- Middle layer of a servo case: carries motor and angle sensor below, gears and output bearing above. 50,000 a year.
- Datum: case centre; z from the case floor.
- Case 40.7 × 20.16 mm; visible layer z 21.0 to 23.4. The sleeve's recess below and the top cover above have 1.05 mm walls. Four 2 mm screws at (±8.13, ±18.4).
- Motor: axis y −9.75, face z 19.6, nose 6 × 1 mm, M1.6 holes at x ±5.5, 3.85 mm pinion up to z 23.9.
- First wheel: 15.65 mm across, axis y −0.6, z 22.5 to 23.4, meshes with that pinion. Its 2.29 mm pin stands in a 6 × 1.9 mm bush.
- Second gear: 1.49 mm pin directly above the motor pinion; hollow underneath, 8 mm bore, lowest point of its ceiling z 27.7.
- Output bearing: bore 7, width 3.5, y 10.4, from z 23.9; 460 N sideways. A 2.76 mm stem passes through its centre. The output gear's hub, 15.4 mm across, turns round it from the same height.
- Sensor board: top z 14.0, 1.7 mm screws at x ±5.3 from the output axis.
- Greased; warm motor.

So many seats have to hold their positions to one another that I want them in one shot: injection-moulded PA6-GF30, on a plate 2.4 mm thick.

The second gear's pin must stand over the motor pinion, so a turret bridges it. It is 7.4 mm across at most, which leaves 0.3 mm inside the gear, and open on one side for the first wheel. Below that window the motor's nose sits in a closed ring of 6.02 mm. The pin is pressed 2.2 mm deep into the turret's roof.

The output bearing slides on a hollow spigot of 6.995 mm. At 460 N its foot sees about 460 × 1.75 / 32 = 25 MPa, a little more with its flat. Three braces stiffen the pedestal. The fourth side is flat, because the first wheel passes there with about 0.2 mm to spare.

A spigot enters the sleeve with 0.05 mm of play per side, and tongues locate the top cover. Two posts reach down to the sensor board.

The model, in CadQuery:

```python
"""Gear deck. Carries the motor and the sensor below, and the pins and the lower bearing above. Its rim is a visible layer of the case."""

import math
import cadquery as cq

LENGTH = 40.7
WIDTH = 20.16
CORNER_R = 1.2
DRAFT = 0.5
SEAM = 0.15
Z_DECK = 21.0
Z_TOP = 23.4
WALL, INSIDE_R = 1.1, 0.35  # moulded walls
SCREW_INSET, SCREW_HOLE = 1.95, 2.2
SCREW_X, SCREW_Y = WIDTH / 2 - SCREW_INSET, LENGTH / 2 - SCREW_INSET
CORNERS = [(sx * SCREW_X, sy * SCREW_Y) for sx in (-1, 1) for sy in (-1, 1)]
POST_R = 1.9  # bosses round the case screws
TONGUE, TONGUE_H, SPIGOT_PLAY = 0.8, 0.8, 0.05  # tongues that locate the case pieces
REBATE_WALL, REBATE_LUG_R, REBATE_R = 1.05, 2.3, 1.6  # seat of the deck
STAGES = [(0.3, 10, 51, 0.42, 0.06), (0.3, 12, 49, 0.5, 0.03), (0.3, 12, 49, 0.5, 0.02), (0.4, 13, 42, 0.4, 0.02)]
CENTRES = [module * (pinion + wheel) / 2 for module, pinion, wheel, *_ in STAGES]
Y_OUTPUT = 10.4
Y_MIDDLE = Y_OUTPUT - CENTRES[3]
Y_MOTOR = Y_MIDDLE - CENTRES[0]
TURRET_PIN_BORE = 1.5
PIN_FIT = 0.01
PIN_GRIP = 0.015
BUSH_D = 6.0
DECK_BUSH_L = 1.9
BUSH_GRIP = 0.05
Z_PLATE, Z_PLATE_TOP = 19.6, 22.0
Z_DECK_BUSH = 20.4
TURRET_D, TURRET_BORE, Z_WINDOW, Z_TURRET_FLOOR, Z_TURRET = 7.4, 4.5, 24.7, 25.4, 27.6
Y_WINDOW = Y_MOTOR + 1.0
PEDESTAL_D, SHOULDER_D, PEDESTAL_FLAT, SPIGOT_H, STEM_HOLE = 11.0, 8.4, 3.0, 3.1, 3.0
BRACE_L, BRACE_T, BRACE_H = 6.0, 1.6, 1.4
SMALL_STUB_D = 4.0
LOWER_BORE = 7.0
SPIGOT_D = LOWER_BORE - 0.005
RING_EDGE = 0.15
Z_OUTPUT = 23.9
MOTOR_NOSE_D = 6.0
MOTOR_NOSE_H = 1.0
NOSE_FIT = 0.02
MOTOR_SCREW_X = 5.5
BOARD_T = 1.0
Z_SENSOR = 13.0
SENSOR_POST_X = 5.3
SENSOR_POST_D = 3.5
SENSOR_PILOT = 1.35


def level(z, y=0.0):
    return cq.Workplane("XY", origin=(0, y, z))


def cone(bottom_r, top_r, height, x, y, z):
    return cq.Solid.makeCone(bottom_r, top_r, height, cq.Vector(x, y, z), cq.Vector(0, 0, 1))


def room_face(inset, lug_r, corner_r):
    """The inside of the case between the four screw bosses."""
    return (
        cq.Sketch()
        .rect(WIDTH - 2 * inset, LENGTH - 2 * inset)
        .push(CORNERS)
        .circle(lug_r, mode="s")
        .clean()
        .reset()
        .vertices()
        .fillet(corner_r)
        .reset()
    )


def turret_face(z, outer_d, mesh_side_d):
    """Two parts of circles round the motor's axis, which meet at the window's jambs."""
    jamb_y = Y_WINDOW - Y_MOTOR
    outer_x = math.sqrt((outer_d / 2) ** 2 - jamb_y**2)
    mesh_x = math.sqrt((mesh_side_d / 2) ** 2 - jamb_y**2)
    return (
        level(z, Y_MOTOR)
        .moveTo(-outer_x, jamb_y)
        .threePointArc((0, -outer_d / 2), (outer_x, jamb_y))
        .lineTo(mesh_x, jamb_y)
        .threePointArc((0, mesh_side_d / 2), (-mesh_x, jamb_y))
        .close()
    )


def window_face(z):
    """The room under the turret's roof, through which the first wheel reaches the motor pinion. It lies inside the motor's seat."""
    return turret_face(z, TURRET_BORE, MOTOR_NOSE_D + NOSE_FIT)


inner = WALL - 0.05
deck = (
    level(Z_DECK)
    .rect(WIDTH, LENGTH)
    .extrude(Z_TOP - Z_DECK)
    .edges("|Z")
    .fillet(CORNER_R)
    .faces("<Z or >Z")
    .edges()
    .chamfer(SEAM)
)
room = (
    level(Z_PLATE_TOP)
    .placeSketch(room_face(inner, POST_R, 0.5))
    .extrude(Z_TOP - Z_PLATE_TOP)
    .faces("<Z")
    .edges()
    .fillet(INSIDE_R)
)
plate = (
    level(Z_PLATE)
    .placeSketch(room_face(REBATE_WALL + SPIGOT_PLAY, REBATE_LUG_R + SPIGOT_PLAY, REBATE_R))
    .extrude(Z_DECK - Z_PLATE)
    .faces("<Z")
    .edges()
    .chamfer(0.3)
)
deck = deck.cut(room).union(plate)

# Tongues into the top cover; the output gear's hub passes inside the rear ones
tongue_x, tongue_y = WIDTH / 2 - inner - SPIGOT_PLAY, LENGTH / 2 - inner - SPIGOT_PLAY


def tongues(grow, top):
    return (
        level(Z_PLATE_TOP)
        .rarray(2 * tongue_x - TONGUE + grow, 25.0, 2, 2)
        .rect(TONGUE + grow, 5.0)
        .rarray(1, 2 * tongue_y - TONGUE + grow, 1, 2)
        .rect(9.0, TONGUE + grow)
        .extrude(top - Z_PLATE_TOP)
    )


deck = deck.union(tongues(0.2, Z_TOP))
deck = deck.union(tongues(0, Z_TOP + TONGUE_H).faces(">Z").edges().chamfer(0.2))

# Turret over the motor pinion; the motor's seat is a closed ring below its window
deck = (
    deck.union(turret_face(Z_PLATE_TOP, TURRET_D, MOTOR_NOSE_D - 0.4).extrude(Z_TURRET - 0.3 - Z_PLATE_TOP, taper=1))
    .union(level(Z_TURRET - 0.3, Y_MOTOR).circle(SMALL_STUB_D / 2).extrude(0.3))
    .cut(
        level(Z_TURRET_FLOOR, Y_MOTOR)
        .circle((TURRET_PIN_BORE - PIN_FIT - PIN_GRIP) / 2)
        .extrude(Z_TURRET - Z_TURRET_FLOOR)
    )
    .cut(window_face(Z_PLATE).extrude(Z_WINDOW - Z_PLATE, taper=DRAFT))
    .cut(level(Z_PLATE, Y_MOTOR).circle((MOTOR_NOSE_D + NOSE_FIT) / 2).extrude(MOTOR_NOSE_H + 0.2))
    .cut(cone(MOTOR_NOSE_D / 2 + 0.2, MOTOR_NOSE_D / 2 - 0.1, 0.3, 0, Y_MOTOR, Z_PLATE))
    .cut(
        level(Z_PLATE, Y_MOTOR)
        .pushPoints([(-MOTOR_SCREW_X, 0), (MOTOR_SCREW_X, 0)])
        .circle(0.9)
        .extrude(Z_PLATE_TOP - Z_PLATE)
    )
    .cut(level(Z_DECK_BUSH, Y_MIDDLE).circle((BUSH_D - BUSH_GRIP) / 2).extrude(DECK_BUSH_L))
)

# Braced pedestal and spigot of the lower bearing, flat where the first wheel passes
spigot_top = Z_OUTPUT + SPIGOT_H
pedestal = (
    cq.Workplane("XZ", origin=(0, Y_OUTPUT, 0))
    .moveTo(0, Z_PLATE_TOP)
    .lineTo(PEDESTAL_D / 2, Z_PLATE_TOP)
    .lineTo(SHOULDER_D / 2, Z_OUTPUT)
    .lineTo(SPIGOT_D / 2 + RING_EDGE, Z_OUTPUT)
    .tangentArcPoint((SPIGOT_D / 2, Z_OUTPUT + RING_EDGE), relative=False)
    .lineTo(SPIGOT_D / 2, spigot_top - 0.3)
    .lineTo(SPIGOT_D / 2 - 0.3, spigot_top)
    .lineTo(0, spigot_top)
    .close()
    .revolve(360, (0, 0, 0), (0, 1, 0))
)
braces = (
    level(Z_PLATE_TOP, Y_OUTPUT)
    .polarArray(5.5, 0, 180, 3)
    .box(BRACE_L, BRACE_T, BRACE_H, centered=(True, True, False))
)
flat_y = Y_OUTPUT - PEDESTAL_FLAT
wheel_side = (
    cq.Workplane("YZ")
    .polyline(
        [
            (flat_y, Z_PLATE_TOP),
            (flat_y + (Z_TURRET - Z_PLATE_TOP) * math.tan(math.radians(DRAFT)), Z_TURRET),
            (Y_OUTPUT - PEDESTAL_D, Z_TURRET),
            (Y_OUTPUT - PEDESTAL_D, Z_PLATE_TOP),
        ]
    )
    .close()
    .extrude(PEDESTAL_D, both=True)
)
deck = deck.union(pedestal.union(braces).cut(wheel_side))
deck = deck.cut(cone(STEM_HOLE / 2 + 0.08, STEM_HOLE / 2, spigot_top - Z_PLATE, 0, Y_OUTPUT, Z_PLATE))

# Posts of the sensor board, and the holes of the case screws
for x in (-SENSOR_POST_X, SENSOR_POST_X):
    deck = deck.union(
        cone(
            SENSOR_POST_D / 2,
            SENSOR_POST_D / 2 + 0.1,
            Z_PLATE - Z_SENSOR - BOARD_T,
            x,
            Y_OUTPUT,
            Z_SENSOR + BOARD_T,
        )
    )
deck = deck.cut(
    level(Z_SENSOR + BOARD_T, Y_OUTPUT)
    .pushPoints([(-SENSOR_POST_X, 0), (SENSOR_POST_X, 0)])
    .circle(SENSOR_PILOT / 2)
    .extrude(5.0)
)
deck = deck.cut(level(Z_DECK).pushPoints(CORNERS).circle(SCREW_HOLE / 2).extrude(Z_TOP - Z_DECK))

result = deck
```
